While resin is cast, a thin copper screen must stay centred round the mould's steel core. Three small supports do this and remain in the casting.

- The core's radius is 79.3 mm at this height; the screen's inner face is at 93.7 mm.
- The screen is 0.6 mm thick and has a 3.1 mm hole for each support, with solid sheet to 3.5 mm from the hole's centre.
- The support is fixed to the screen first; the core then slides past it.
- Filled epoxy surrounds it at up to 160 °C and must bond to it without a gap.
- It ends at the finished bore. Both sides of it are at the same potential, but it must not conduct.
- 18,000 a year.

The surest bond is with the same family of resin, so this is a pin of filled epoxy compound. Compression moulding suits 18,000 small pieces, and tumbling removes the flash and leaves a matt surface for the casting to grip.

The pin is 14.5 mm from shoulder to foot, in a gap of 14.4. The slight tightness makes three of them centre the screen without play, and the thin sheet gives that much.

It tapers from 6 mm at the shoulder to 5 mm at the foot, which lets it leave the mould. The 6 mm shoulder rests wholly on solid sheet. A peg 3 mm across and 2 mm long passes through the screen, with 0.1 mm of play in the hole for glue.

The seam between pin and casting runs from the bore to the screen, but no voltage lies along that length. The peg's last 1.4 mm stands outside the screen, in the field to earth, so glue and casting must leave no void round it.

The part in FreeCAD (millimetres):

```python
"""Screen spacer. An epoxy pin on the screen's field-free side: its peg is glued into the screen, and its foot bears on the core."""

import FreeCAD as App
import Part
from FreeCAD import Vector

SPACER_D, SPACER_FOOT_D, SPACER_L, PEG_D, PEG_L = 6, 5, 14.5, 3, 2  # each foot is 0.1 tight on the core
play = 0

spacer = Part.makeCone(SPACER_FOOT_D / 2, SPACER_D / 2, SPACER_L + play, Vector(0, 0, -SPACER_L))
peg = Part.makeCylinder((PEG_D + play) / 2, PEG_L)
spacer = spacer.fuse(peg).removeSplitter()

result = spacer
Part.show(result)
```
